This middle housing of a servo motor holds the wound core against 3.8 Nm and passes on nearly 60 W of heat. Measured back from the front flange's rear face, the flange's 54 mm spigot enters 2.8 mm, the core (55.06 mm across) lies from 11.5 to 53.5, and the rear bracket's 55 mm spigot fills 61.7 to 64.5, the frame's end. Left, right and angles are as seen from behind, angles anticlockwise from the right. Two M4 tie screws pass on a 70 mm circle at 135° and 315°; 10 mm mounting screw heads pass at 45° and 225°. On top, centred 14 mm left of the axis, sits a power socket, its flange 20.4 × 14.7 mm from 41.5 and 1.5 mm thick, with M2 screws at 51.5, 8.5 either side, in ears 5.1 mm wide. Its plug's foot, 23.2 × 29 mm from 40, lies on a gasket of the same outline, is notched at its right rear corner (from 61.2 back, and from 7.2 right of the socket's middle) and takes M2.5 screws 11.2 either side, two at 43.3, one at 59.8 left and one at 58.0 right; an earth lug needs another. Stay within 60 mm square, 35 mm above the axis on top. Coolant splashes it, so an O-ring on each spigot seals in the bore, at 0.6 to 1.9 and at 62.6 to 63.9. We need 30,000 a year.

The frame needs a round bore, an outside with grooves and a socket well, 30,000 times a year. Die-cast A380 gives all of that with little cutting and conducts heat well. Only bores, faces and threads are machined; the outside is painted.

The bore steps from 54 to 55 mm at 11.5, so the core drops in from behind against a shoulder. Its 0.06 mm of interference needs about 50 K of warming (0.06 / (55 × 22e-6)) just to vanish. In service the aluminium outgrows the steel core by about 0.044 mm over 80 K (55 × (22 - 12)e-6 × 80), so the core goes in on epoxy, which also holds it at the loosest fit and when hot.

Two corners are grooved, leaving 5.5 mm from each mounting screw's centre for its 10 mm head. The wall there is about 1.6 mm at its thinnest. The other corners hold the tie screws in cored channels, 7.2 mm at the ends and 5.4 mm at the waist, so nobody drills 64.5 mm deep.

A pad rises to 33.7 mm above the axis. A slide forms the sunk socket seat and the well, which opens into the bore behind the core for the leads. A ledge in it carries the earth screw.

The part in build123d (millimetres):

```python
"""Stator frame. z runs back from the front flange's front face, 7 ahead of the brief's datum; y is up, and x points right, seen from behind."""

import math
from build123d import *

THREADS = {2: (0.4, 1.6, 2.4), 2.5: (0.45, 2.05, 2.9), 3: (0.5, 2.5, 3.4), 4: (0.7, 3.3, 4.5)}
LEAD_IN = 0.4
DRILL_POINT = 140
FLANGE_T = 7
TIE_ANGLES = (135, 315)
FRONT_SPIGOT_D = 54
BODY = 59.6  # across the flats, at the partings
FRAME_END = 71.5
FRAME_DRAFT = 0.5
FRAME_CORNER = 5
FLUTE_FROM, FLUTE_R, FLUTE_EDGE = 18.4, 8.5, 1  # the grooves behind the mounting holes
CHANNEL_R, CHANNEL_D, CHANNEL_WAIST = 34.5, 7.2, 5.4  # cored ways of the tie screws
PAD_Z, PAD_TOP, PAD_FAR, PAD_EDGE, PAD_CORNER = 46.5, 33.7, 10.5, 0.8, 1.5
SLIDE_DRAFT = 3
SEAT_DEEP = 1.5  # for the socket's flange
POWER_X = -14
POWER_SEAT = (48.3, 69, 15, 1.5, 4)  # from, to, width, corners, right rear corner
POWER_WELL = (49.5, 68, 13, 2, 3)
SOCKET_EAR_Z, SOCKET_EAR_SPAN, SOCKET_EAR_D = 58.5, 17, 5.4
POWER_SOCKET_SCREWS = [(SOCKET_EAR_Z, POWER_X + s * SOCKET_EAR_SPAN / 2) for s in (-1, 1)]
LEDGE_Y, LEDGE_END = 29, 58.5  # carries the earth lug
EARTH_AT = (52.7, -17.3)
POWER_SCREWS = ((50.3, -25.2), (66.8, -25.2), (50.3, -2.8), (65, -2.8))  # one at each corner of the gasket
PAD_THREADS = {2.5: (4.2, 4.9), 2: (3.1, 3.7)}  # tapped and drilled depth, which leave a floor of 1 over the bore, and 0.6 over the left tie channel
STATOR_D = 55
STACK_Z = 18.5


def polar(r, angle):
    return r * math.cos(math.radians(angle)), r * math.sin(math.radians(angle))


def slope(length, angle):
    return length * math.tan(math.radians(angle))


def half_section(*points):
    """The (radius, z) outline of a round feature."""
    with BuildSketch(Plane.XZ) as section:
        with BuildLine():
            Polyline(*points, close=True)
        make_face()
    return section.sketch


def drafted(outline, start, end, angle):
    """Prisms that narrow from z = start to z = end."""
    solids = []
    for face in outline.faces():
        with BuildPart() as prism:
            extrude(face, amount=abs(end - start), dir=(0, 0, 1))
            draft([f for f in prism.faces() if abs(f.normal_at().Z) < 0.5], Plane.XY, angle)
        solids += (prism.part if end > start else prism.part.mirror(Plane.XY)).translate((0, 0, start)).solids()
    return Part(solids)


def from_above(y):
    """A plane over the motor at height y; its coordinates are (z, x)."""
    return Plane(origin=(0, y, 0), x_dir=(0, 0, 1), z_dir=(0, 1, 0))


def oblong(start, end, width, across=0, corner=1.0):
    with BuildSketch() as outline:
        with Locations(((start + end) / 2, across)):
            RectangleRounded(end - start, width, corner)
    return outline.sketch


def blind_thread(d, tapped, drill):
    """A tapped hole from z = 0 down, with the drill's point."""
    r = THREADS[d][1] / 2
    with BuildPart() as hole:
        revolve(half_section((0, 0), (d / 2, 0), (d / 2, -tapped), (r, -tapped), (r, -drill), (0, -drill - slope(r, 90 - DRILL_POINT / 2))), Axis.Z)
    return hole.part


def frame_outline():
    half = BODY / 2
    with BuildSketch() as outline:
        RectangleRounded(BODY, BODY, FRAME_CORNER)
        with Locations(*[(s * (FLUTE_FROM + half), s * (FLUTE_FROM + half)) for s in (-1, 1)]):
            RectangleRounded(BODY, BODY, FLUTE_R, mode=Mode.SUBTRACT)
        fillet([v for v in outline.vertices() if abs(abs(v.X + v.Y) - half - FLUTE_FROM) < 0.01], FLUTE_EDGE)
    return outline.sketch


def frame_body(start=FLANGE_T):
    """The outside of the stator frame, with the pad for the power socket."""
    with BuildSketch() as outline:
        with Locations(((PAD_FAR - BODY / 2) / 2, PAD_TOP)):
            Rectangle(PAD_FAR + BODY / 2, PAD_TOP)
    with BuildPart() as pad:
        add(drafted(outline.sketch, FRAME_END, PAD_Z, FRAME_DRAFT))
        split(bisect_by=from_above(PAD_TOP), keep=Keep.BOTTOM)
        fillet(pad.faces().sort_by(Axis.Z)[0].edges().filter_by(Axis.Y), PAD_CORNER)
        fillet([e for e in pad.edges() if abs(e.center().Y - PAD_TOP) < 0.01 and e.center().Z < FRAME_END - 1], PAD_EDGE)
    with BuildPart() as body:
        add(drafted(frame_outline(), FRAME_END, start, FRAME_DRAFT))
        add(pad.part)
    return body.part


def tie_channels(more=0):
    middle, grow = (FLANGE_T + FRAME_END) / 2, (CHANNEL_D - CHANNEL_WAIST) / (FRAME_END - FLANGE_T) * more
    with BuildPart() as channel:
        revolve(half_section((0, FLANGE_T - more), (CHANNEL_D / 2 + grow, FLANGE_T - more), (CHANNEL_WAIST / 2, middle), (CHANNEL_D / 2 + grow, FRAME_END + more), (0, FRAME_END + more)), Axis.Z)
    return [channel.part.translate(polar(CHANNEL_R, a)) for a in TIE_ANGLES]


def socket_outline(start, end, width, corner, clear, less=0.0, ears=False):
    """The power socket's seat or well, as (z, x); its right rear corner leaves the gasket a land beside the plug's notch."""
    with BuildSketch() as outline:
        with Locations(((start + end) / 2, POWER_X)):
            Rectangle(end - start - 2 * less, width - 2 * less)
        fillet(sorted(outline.vertices(), key=lambda v: v.X + v.Y)[:-1], corner - less)
        fillet(max(outline.vertices(), key=lambda v: v.X + v.Y), clear - less)
        if ears:
            with Locations((SOCKET_EAR_Z, POWER_X)):
                SlotCenterToCenter(SOCKET_EAR_SPAN, SOCKET_EAR_D - 2 * less, rotation=90)
    return outline.sketch


def socket_well():
    """Seat and well of the power socket, which a slide forms."""
    floor = PAD_TOP - SEAT_DEEP
    with BuildPart() as well:
        add(from_above(0) * drafted(socket_outline(*POWER_SEAT, ears=True), PAD_TOP, floor, SLIDE_DRAFT))
        with BuildPart():
            add(from_above(0) * drafted(socket_outline(*POWER_WELL), floor, 14, SLIDE_DRAFT))
            add(from_above(0) * drafted(oblong(PAD_Z, LEDGE_END + 1, 20, POWER_X, 2), 13, LEDGE_Y, SLIDE_DRAFT), mode=Mode.SUBTRACT)
    return well.part


front, rear, c = FRONT_SPIGOT_D / 2, STATOR_D / 2, LEAD_IN
with BuildPart() as frame:
    add(frame_body())
    revolve(half_section((0, FLANGE_T), (front + c, FLANGE_T), (front, FLANGE_T + c), (front, STACK_Z), (rear, STACK_Z), (rear, FRAME_END - c), (rear + c, FRAME_END), (0, FRAME_END)), Axis.Z, mode=Mode.SUBTRACT)
    add(tie_channels(), mode=Mode.SUBTRACT)
    add(socket_well(), mode=Mode.SUBTRACT)
    for y, d, places in ((PAD_TOP, 2.5, POWER_SCREWS), (PAD_TOP - SEAT_DEEP, 2, POWER_SOCKET_SCREWS), (LEDGE_Y, 2.5, [EARTH_AT])):
        with Locations(from_above(y)):
            with Locations(*places):
                add(blind_thread(d, *PAD_THREADS[d]), mode=Mode.SUBTRACT)

result = frame.part
```
